Behind the spool of a fishing reel sits a small wheel that does two jobs: it carries the spool's thrust, and a spring clicks over it when a fish takes line. It stands still with the shaft. Heights are forward from the axis of a cross pin in the shaft.
- Shaft 4.45 mm; cross pin 1.5 × 8 mm, a slotted spring pin whose free ends can spread to 1.8 mm; it must hold the wheel from turning and from moving back.
- Thrust washer, 10 mm across, bears on it at 2.5 mm.
- Click spring: 0.5 mm wire along the axis, 6.6 mm from the shaft's centre, reaching back to 0.45 mm.
- Room behind: 2 mm.
- Thrust: 290 N at full drag, 1500 N if the drag knob is forced.
- One click for every 8 to 10 mm of line, which leaves the spool at 23 mm radius.
- Splashes; 50,000 a year.

Teeth, bore and pin groove all lie along one axis, so the wheel drops out of a simple die. It is cast in zinc, fed through its back and tumbled.

Sixteen teeth give a click every 22.5°, or 9 mm of line. They run from 5.9 to 6.8 mm radius, so the wire dips about 0.45 mm between them.

A groove 1.9 mm wide across the back drops over the cross pin. At 1.6 mm it would be up to 0.2 mm too narrow for the pin's spread ends. It stops the wheel from turning, and its round floor takes the thrust. Spread ends can hold the wheel 0.15 mm further forward; spool and click spring move with it. The pin bears on 1.75 mm each side of the bore: 290 / (2 × 1.75 × 1.5) = 55 MPa, easy for zinc. A forced knob's 1500 N make 286 MPa there, which is to be tested.

The wheel is 3 mm thick. A 10 mm hub stands 0.3 mm proud, so the washer runs on the hub and not on the teeth.

CAD program (OpenSCAD, mm):

```openscad
/*
Click wheel.

Z runs forward from the wheel's back, which lies 0.8 mm behind the cross pin's axis.
The values named _Z are heights forward from the rear end of the spool's skirt.
*/

$fn = 96;

BORE = 4.5;
CROSS_PIN = [1.5, 8];
UNDER_Z = 27.7;
BUSH_Z = UNDER_Z - 1;
CLICK_Z = 22.4;
CLICK_PIN_Z = 23.2;

height = BUSH_Z - 1 - CLICK_Z;
seat = CLICK_PIN_Z - CLICK_Z + CROSS_PIN[0] / 2;
eps = 0.01;

function polar(r, angle) = [r * cos(angle), r * sin(angle)];

module wheel() {
    difference() {
        union() {
            linear_extrude(3)
                polygon([for (k = [0:31]) polar(k % 2 == 1 ? 6.8 : 5.9, 11.25 * k)]);
            cylinder(d = 10, h = height);
        }
        translate([0, 0, -eps])
            cylinder(d = BORE, h = height + 2 * eps);
    }
}

module slot() {
    rotate([90, 0, 0])
        linear_extrude(2 * 4.2, center = true)
            offset(r = 0.9) offset(delta = -0.9)
                translate([0, (seat - 1) / 2])
                    square([1.9, seat + 1], center = true); // clears the pin's ends, which can spread to 1.8
}

difference() {
    wheel();
    slot();
}
```
